This plate carries a rotary table's servo motor on the housing's side. Positions are (depth, height) from faceplate front and base; the side spans 13–155 by 0–192.5. The housing has M6 threads at (35, 28), (35, 100), (35, 170), (137, 28), (137, 72), (137, 151) and 6 mm dowels at (35, 50), (137, 50). The motor, 4 kg and 4 N m, has a 70 mm spigot at (83, 55) and four M6 screws on 90 mm at 45°. Air fittings of 13 mm pass at (140, 96), (140, 124), (140, 168), a vent at (130.5, 139); an M8 sensor needs spanner room at (99, 110). Outside sit a valve (M3 at 64.5 and 99.5, height 136), M6 cable posts at (60, 104), (130, 110), an M4 earth at (40, 116) and an IP65 cover on M4 screws at depths 18.5 and 149.5, heights 6 and 187.5. Yearly: 1,000.

Motor and worm share one axis, so the 70 H7 register and the dowel holes matter most. The outline, 142 × 191.5 mm, is laser-cut from 8 mm S235; register, holes and groove are then machined in one set-up. Eight millimetres gives the motor's M6 holes 1.3 diameters of thread.

One dowel hole is round. The other is a slot pointing at the first, so small errors in spacing do not bind.

The cover seals on a foam gasket in a groove 4 mm wide and 2.6 mm deep. The cover's flange closes metal to metal, so the groove sets the squeeze. The loop has 18 mm corners and passes inside the four cover screws, which keeps their holes out of the dry side. Those holes run through to the plate's back, where the window and the fittings' holes open too, so the plate is bedded on the housing with flange sealant.

A 40 × 30 mm window gives a spanner room at the sensor. The air fittings pass through 15 mm holes. Powder coating covers the faces that need no fit, except the earth's seat: 12 mm round (40, 116) is masked, so that the lug lies on bare steel.

CAD program (build123d, mm):

```python
"""Motor plate."""

from collections import namedtuple
from math import cos, radians, sin
from build123d import *

Thread = namedtuple("Thread", "d pitch drill clear", defaults=[None])
M3 = Thread(3, 0.5, 2.5, 3.4)
M4 = Thread(4, 0.7, 3.3, 4.5)
M6 = Thread(6, 1, 5, 6.6)
Holes = namedtuple("Holes", "at size mouth end kind", defaults=["drill"])
SINK = 2.24  # head of an ISO 10642 screw, in diameters
RUN_OUT = 3  # pitches of drilled hole under a blind thread


def polar(r, angle):
    return r * cos(radians(angle)), r * sin(radians(angle))


def circle(d, count, start=0):
    return [polar(d / 2, start + 360 * k / count) for k in range(count)]


CENTRE_H = 110
FOOT_Y = 13
BACK_Y = 155
WORM_Y, WORM_Z = 83, 55
PIN_D = 6
STOP_Y = 140
PLATE_T, PLATE_Z = 8, (0.5, 192)
MOTOR_SPIGOT = 70
MOTOR_SCREWS = [(WORM_Y + y, WORM_Z + z) for y, z in circle(90, 4, 45)]
PLATE_SCREWS = [(35, 28), (35, 100), (35, 170), (137, 28), (137, 72), (137, 151)]
PLATE_PINS = [(35, 50), (137, 50)]
PIN_SLOT = [(PLATE_PINS[1][0] + side, PLATE_PINS[1][1]) for side in (-1, 1)]
HOOD_SCREWS = [(y, z) for z in (187.5, 6) for y in (18.5, 149.5)]
SUPPLY_AT, BRAKE_AT, SWITCH_AT, VENT_AT = (STOP_Y, 168), (STOP_Y, 124), (STOP_Y, 96), (130.5, 139)
VALVE_AT = (82, 145)
EARTH_AT = (40, 116)
POSTS = [(60, 104), (130, 110)]
VALVE_SCREWS = [(VALVE_AT[0] + side * 17.5, VALVE_AT[1] - 9) for side in (-1, 1)]
SENSOR_AT = (99, CENTRE_H)
SENSOR_WINDOW = (40, 30, 8)
PLATE_HOLES = [Holes(at, size, PLATE_T, 0, "through") for at, size in (
    (PLATE_SCREWS + [VENT_AT], M6.clear), ([SUPPLY_AT, BRAKE_AT, SWITCH_AT], 15),
    (MOTOR_SCREWS + POSTS, M6), (HOOD_SCREWS + [EARTH_AT], M4), (VALVE_SCREWS, M3))] + [Holes(PLATE_PINS, PIN_D, PLATE_T, -1, "ream")]
HOOD_Y = 84
SEAL_AT, SEAL_LOOP, SEAL_W, SEAL_T, SEAL_GROOVE = (HOOD_Y, 95.5), (134.5, 177, 18), 4, 4, 2.6  # the hood's gasket lies in a groove of the motor plate


def rod(d, z0, z1, mode=Mode.ADD):
    with Locations((0, 0, (z0 + z1) / 2)):
        Cylinder(d / 2, abs(z1 - z0), mode=mode)


def bore(d, z0, z1):
    rod(d, z0, z1, Mode.SUBTRACT)


def drill(rows, face=Plane.XY):
    for at, size, mouth, end, kind in rows:
        way = 1 if end > mouth else -1
        with Locations(*[face.location * Pos(*p) for p in at]):
            if kind == "sink":
                bore(size.clear, mouth, end)
                with Locations(Plane((0, 0, mouth), z_dir=(0, 0, way))):
                    Cone(SINK * size.d / 2, 0, SINK * size.d / 2, align=(Align.CENTER, Align.CENTER, Align.MIN), mode=Mode.SUBTRACT)
            elif isinstance(size, Thread):
                bore(size.d, mouth, end)
                if kind != "through":
                    bore(size.drill, end, end + way * RUN_OUT * size.pitch)
            else:
                bore(size, mouth, end)


def plate_outline():
    with BuildSketch() as outline:
        with Locations((FOOT_Y, PLATE_Z[0])):
            RectangleRounded(BACK_Y - FOOT_Y, PLATE_Z[1] - PLATE_Z[0], 1, align=Align.MIN)
    return outline.sketch


def rounded(size, grow=0, at=(0, 0)):
    with BuildSketch() as outline:
        with Locations(at):
            RectangleRounded(size[0] + 2 * grow, size[1] + 2 * grow, size[2] + grow)
    return outline.sketch


def make_hood_gasket():
    with BuildPart() as gasket:
        extrude(rounded(SEAL_LOOP, SEAL_W / 2, SEAL_AT), SEAL_T)
        extrude(rounded(SEAL_LOOP, -SEAL_W / 2, SEAL_AT), SEAL_T, mode=Mode.SUBTRACT)
    return gasket.part


with BuildPart() as plate:
    extrude(plate_outline(), PLATE_T)
    extrude(rounded(SENSOR_WINDOW, at=SENSOR_AT), PLATE_T, mode=Mode.SUBTRACT)  # the home sensor is set and changed through this
    add(make_hood_gasket().moved(Pos(0, 0, PLATE_T - SEAL_GROOVE)), mode=Mode.SUBTRACT)
    with Locations((WORM_Y, WORM_Z)):
        bore(MOTOR_SPIGOT, 0, PLATE_T)
    drill(PLATE_HOLES)
    with BuildSketch():  # the second pin sits in a slot that points at the first
        SlotCenterPoint(PLATE_PINS[1], PIN_SLOT[0], PIN_D)
    extrude(amount=PLATE_T, mode=Mode.SUBTRACT)

result = plate.part
```
